The welded frame of a driverless tugger has two mild-steel side rails, channels 155 mm high whose webs stand 420 mm apart inside. This piece ties their front ends together and keeps them upright. Each rail carries a castor 150 mm behind its front end and 58 mm outside the web's inner face, and its wheel can swing out 38 mm further; on an uneven floor one castor may take the whole front load, 1,500 N with the drive wheels raised. Two M6 screws come up from below to hold a card reader's bracket, 26 mm behind the rails' front ends and 40 mm either side of the middle, at the level of the rails' undersides. A body panel stands 4 mm ahead of the rails. Dry indoor use, 300 a year.

The castor tries to roll its rail inward with up to 1,500 N × 96 mm = 144 N m. A flat bar low down would leave the tops of the rails free to lean, so I make the tie as high as the rails: a channel 155 mm high and 420 mm long, joined to both webs over its full height. At that depth the bending stress stays below 4 MPa, so strength doesn't set the thickness. I take 4 mm S235, which welds well to the rails.

The channel is laser-cut and gets two bends with 4 mm inside radius. Its flat back faces the body panel, flush with the rails' ends, and its 48 mm flanges point rearward. The lower flange thus lies where the reader's bracket needs it. Two 8.7 mm holes there, 80 mm apart, take M6 clinch nuts, because 4 mm of sheet gives an M6 thread few turns.

CAD program (CadQuery, mm):

```python
"""Front member."""

import cadquery as cq

SKIN = 2
FRAME_T = 4
FRAME_X = SKIN + 4
RAIL_Y, RAIL_Z0, RAIL_Z1 = 210, 155, 310
MEMBER_FLANGE = 48
READER_PITCH = 80
BRACKET_X = 32
CLINCH_NUT = {4: (5.4, 7.9, 2), 6: (8.7, 11, 4)}  # hole, body, height

RAIL_H = RAIL_Z1 - RAIL_Z0

inside = (
    cq.Workplane("XY", origin=(FRAME_T, 0, FRAME_T))
    .box(MEMBER_FLANGE - FRAME_T, 2 * RAIL_Y, RAIL_H - 2 * FRAME_T, centered=(False, True, False))
    .edges("|Y and <X")
    .fillet(FRAME_T)
)
holes = (
    cq.Workplane("XY")
    .pushPoints([(BRACKET_X - FRAME_X, s * READER_PITCH / 2) for s in (-1, 1)])
    .circle(CLINCH_NUT[6][0] / 2)
    .extrude(FRAME_T)
)
member = (
    cq.Workplane("XY")
    .box(MEMBER_FLANGE, 2 * RAIL_Y, RAIL_H, centered=(False, True, False))
    .edges("|Y and <X")
    .fillet(2 * FRAME_T)
    .cut(inside)
    .cut(holes)
)

result = member
```
